To close a two-cell lithium battery for a toy, 50,000 times a year and for good, a cover goes on an open plastic case of flame-retardant ABS, 33.4 by 73 mm outside with 2.5 mm corners and 1 mm walls. From the case's rim, the roof of the bay that the battery slides into is 1.2 mm up, and guide ribs 33.8 mm apart reach down past the rim on both sides. The case's front wall has a notch 14.2 mm wide, open at the rim, for a socket whose top lies 4.7 mm below the rim, and the gap above that socket must be closed as well.

A lithium pack that must stay shut is best welded, and a weld wants the same plastic on both sides. So the lid is injection moulded in the case's flame-retardant ABS.

It is a 1 mm plate with the case's outline, which leaves 0.2 mm under the bay's roof. The upper edge is chamfered by 0.5 mm, so that it does not catch on the way in. The guides leave only 0.2 mm a side, so the gate goes on the front edge, where a stub rubs on nothing.

A tongue 0.6 mm deep and 1 mm wide runs round the underside. It fits inside the case's walls with 0.1 mm of play and locates the lid for welding.

The weld is made by ultrasound, which needs a ridge to melt: flat on flat, ABS welds unevenly and the pack could come open. So the underside has a ridge 0.3 mm high, 0.6 mm wide at its base and 0.05 mm at its tip, 0.5 mm in from the edge, all along the rim; at the notch it runs into the tab. Before the weld the lid stands on this ridge, and the tongue still reaches 0.3 mm into the case. Melted and spread over the 1 mm rim the ridge is at most 0.1 mm thick, so the lid still clears the bay's roof by 0.1 mm.

At the front a tab 14 mm wide and 0.9 thick hangs down 4.5 mm. It fills the notch to 0.2 mm above the top of the socket. The full 4.7 mm would leave no clearance: a socket that sits slightly high would stop the lid before the weld closes, and take the vibration too. The slit that remains is harmless.

The model, in build123d:

```python
"""Battery lid."""

import math
from build123d import *

DRAFT = 0.6
PACK_W = 33.4
PACK_L = 73
PACK_H = 18.4
PACK_WALL = 1
PLUG_W = 14
PLUG_H = 7


def polygon(corners, radius=0):
    with BuildSketch() as sketch:
        Polygon(*corners, align=None)
        if radius:
            fillet(sketch.vertices(), radius)
    face = sketch.face()
    return face if face.normal_at().Z > 0 else -face


def oblong(length, width, radius=0, at=(0, 0)):
    return polygon([(at[0] + a * length / 2, at[1] + b * width / 2) for a, b in ((-1, -1), (1, -1), (1, 1), (-1, 1))], radius)


def drawn(face, root, tip, draft=DRAFT, grow=0):
    """A drafted prism between two heights. It has the face's size, plus grow, at its tip and widens toward its root."""
    wire, spread = face.outer_wire(), abs(tip - root) * math.tan(math.radians(draft))
    ends = [(wire.offset_2d(more, kind=Kind.INTERSECTION) if abs(more) > 1e-6 else wire).moved(Pos(0, 0, z)) for more, z in ((grow + spread, root), (grow, tip))]
    return Solid.make_loft(ends, ruled=True) if draft else Solid.extrude(Face(ends[0]), (0, 0, tip - root))


def pack_outline():
    return oblong(PACK_W, PACK_L, 2.5)


with BuildPart() as lid:
    extrude(pack_outline(), amount=PACK_WALL)
    chamfer(lid.faces().sort_by(Axis.Z)[-1].edges(), 0.5)
    add(drawn(pack_outline(), 0, -0.3, 42.5, -0.475))  # ridge that melts in the weld, 0.6 wide at its base
    add(drawn(pack_outline(), -0.3, 0, 42.5, -0.8), mode=Mode.SUBTRACT)
    add(drawn(pack_outline(), 0, -0.6, 0, -PACK_WALL - 0.1))  # tongue that locates the weld
    add(drawn(pack_outline(), 0, -0.6, 0, -2 * PACK_WALL - 0.1), mode=Mode.SUBTRACT)
    add(drawn(oblong(PLUG_W, 0.9, 0, (0, PACK_L / 2 - 0.6)), 0, PACK_WALL - (PACK_H - PLUG_H) / 2 + 0.2))  # closes the notch, 0.2 clear of the socket

result = lid.part
```
